Between the tail cone of an underwater vehicle and its propeller, a bare stern tube must be covered so that the water flows smoothly. The space inside is flooded.

From the cone's shoulder, going aft:
- Skin radius is 55.5 mm at 0 and 15.5 mm at 109 mm, along an arc of 950 mm radius that continues the hull. 
- A spigot of 46.5 mm radius runs from 0 to 18 mm, then a flange of 44 mm to 23 mm. Screw heads stand on the flange, up to 27 mm and within 42.5 mm radius.
- The stern tube's body has 17 mm radius up to 99 mm, then narrows to 12.5 mm at 108 mm. On its top, at 75 mm, sits an oil screw, whose head is 7.6 mm across and reaches 18.2 mm from the axis.
- At 89 mm, on port and starboard, the body has M4 threads. The M4 x 10 button screws, heads 7.6 mm across, also lock a bush inside, so their tips must end 9 mm from the axis.
- Air must escape and water drain when the vehicle lies level.
- Seawater, no pressure difference; 50 a year.

Flooded inside, the cover carries only flow and handling. Printed PA12, smoothed and painted, gives the curved shell without a mould.

The outside follows the given arc. Behind the spigot the wall is about 3 mm, as far as 79 mm, where the fairing closes onto the stern tube. Both ends locate it: a 46.8 mm radius bore on the spigot and a 17.3 mm radius bore on the stern tube, each with 0.3 mm for printed surfaces. The rear bore narrows with the tube, and the wall there goes down to about 2.5 mm.

The screws fix their own seats. A 10 mm screw whose tip ends at 9 mm needs its head at 19 mm radius, so I sink an oval recess, 16 x 8.2 mm, to that depth. This leaves 1.7 mm under each head, the weakest place, so the screws are only nipped up.

Slots of 12 x 6 mm at the top and bottom, just behind the spigot where the room is widest, vent and drain it. A 2 mm slit runs into the recess on each side.

CAD program (FreeCAD, mm):

```python
"""Tail fairing."""

from math import sqrt

import FreeCAD as App
import Part
from FreeCAD import Vector

HULL_R = 190.5 / 2
TAPER_X, TAPER_R = 1980, 950  # the tail is one arc
FAIRING_X, FAIRING_END = 2252, 2361
EDGE = 0.5  # lead-in on spigots and bores
PRINT_PLAY = 0.3
STERN_X = 2270
STERN_SEAT_R = 46.5
STERN_BODY_R = 17
STERN_L = 90
FAIRING_SCREW_X, FAIRING_SCREW_R, FAIRING_WALL, SLIT, FAIRING_RECESS = 2341, 19, 3, (2290, 2), (16, 8.2)
FAIRING_VENT = (12, 6)  # at the highest and the lowest point of the flooded room
CLEAR = {3: 3.4, 4: 4.5, 5: 5.5}


def tail_r(station):
    """Radius of the skin on the taper."""
    return HULL_R - TAPER_R + sqrt(TAPER_R**2 - (station - TAPER_X) ** 2)


def radial(x, roll, r):
    """A place at radius r, its z pointing outward."""
    turn = App.Placement(Vector(x, 0, 0), App.Rotation(Vector(1, 0, 0), roll))
    return turn * App.Placement(Vector(0, 0, r), App.Rotation())


def radius_arc(a, b, r):
    """Arc from a to b in the XY plane, bulging to the left."""
    chord = b - a
    sagitta = r - sqrt(r**2 - (chord.Length / 2) ** 2)
    middle = (a + b) * 0.5 + Vector(-chord.y, chord.x, 0) * (sagitta / chord.Length)
    return Part.Arc(a, middle, b).toShape()


def section(outside, inside):
    """Half section of a turned piece about X."""
    edges = []
    for a, b in [*zip(outside, outside[1:]), (outside[-1], inside[-1][:2]), *reversed([*zip(inside, inside[1:])]), (inside[0], outside[0][:2])]:
        start, end = Vector(a[0], a[1], 0), Vector(b[0], b[1], 0)
        if len(b) == 3:
            edges.append(radius_arc(start, end, b[2]))
        else:
            edges.append(Part.LineSegment(start, end).toShape())
    return Part.Face(Part.Wire(edges))


def slot(length, width, height):
    """Upright slot along X, centred on the origin, standing on z = 0."""
    x, r = (length - width) / 2, width / 2
    outline = Part.Wire([
        Part.LineSegment(Vector(-x, -r, 0), Vector(x, -r, 0)).toShape(),
        Part.Arc(Vector(x, -r, 0), Vector(x + r, 0, 0), Vector(x, r, 0)).toShape(),
        Part.LineSegment(Vector(x, r, 0), Vector(-x, r, 0)).toShape(),
        Part.Arc(Vector(-x, r, 0), Vector(-x - r, 0, 0), Vector(-x, -r, 0)).toShape(),
    ])
    return Part.Face(outline).extrude(Vector(0, 0, height))


def drill(d, depth):
    return Part.makeCylinder(d / 2, depth, Vector(0, 0, -depth))


def make_tail_fairing():
    """Flooded cover over the stern tube, with a slit on each side, a vent above and a drain below."""
    length, seat, nose = FAIRING_END - FAIRING_X, STERN_X - FAIRING_X, FAIRING_SCREW_X - FAIRING_X - 10
    bore = STERN_SEAT_R + PRINT_PLAY
    inside = [(0, bore + EDGE), (EDGE, bore), (seat, bore), (nose, tail_r(FAIRING_X + nose) - FAIRING_WALL, TAPER_R), (nose, STERN_BODY_R + PRINT_PLAY),
              *[(seat + x, r + PRINT_PLAY) for x, r in STERN_OUT], (length, STERN_OUT[-1][1] + PRINT_PLAY)]
    profile = section([(0, tail_r(FAIRING_X)), (length, tail_r(FAIRING_END), TAPER_R)], inside)
    fairing = profile.revolve(Vector(0, 0, 0), Vector(1, 0, 0), 360)

    vent = slot(*FAIRING_VENT, 2 * HULL_R)
    place = radial(seat + FAIRING_VENT[0] / 2 - EDGE, 0, -HULL_R)
    fairing = fairing.cut(vent.transformed(place.toMatrix()))

    for roll in (90, 270):
        place = radial(FAIRING_SCREW_X - FAIRING_X, roll, FAIRING_SCREW_R).toMatrix()
        recess = slot(*FAIRING_RECESS, 20)
        entry = Part.makeBox(FAIRING_RECESS[0], SLIT[1], 20, Vector(-FAIRING_RECESS[0], -SLIT[1] / 2, 0))
        for tool in (recess, entry, drill(CLEAR[4], 4)):
            fairing = fairing.cut(tool.transformed(place))

    start, end = SLIT[0] - FAIRING_X, nose - 2
    slit = slot(end - start + SLIT[1], SLIT[1], 2 * HULL_R)
    place = radial((start + end) / 2, 90, -HULL_R)
    fairing = fairing.cut(slit.transformed(place.toMatrix()))
    return fairing.removeSplitter()


STERN_OUT = [(STERN_L - 9, STERN_BODY_R), (STERN_L, 12.5)]

result = make_tail_fairing()
Part.show(result)
```
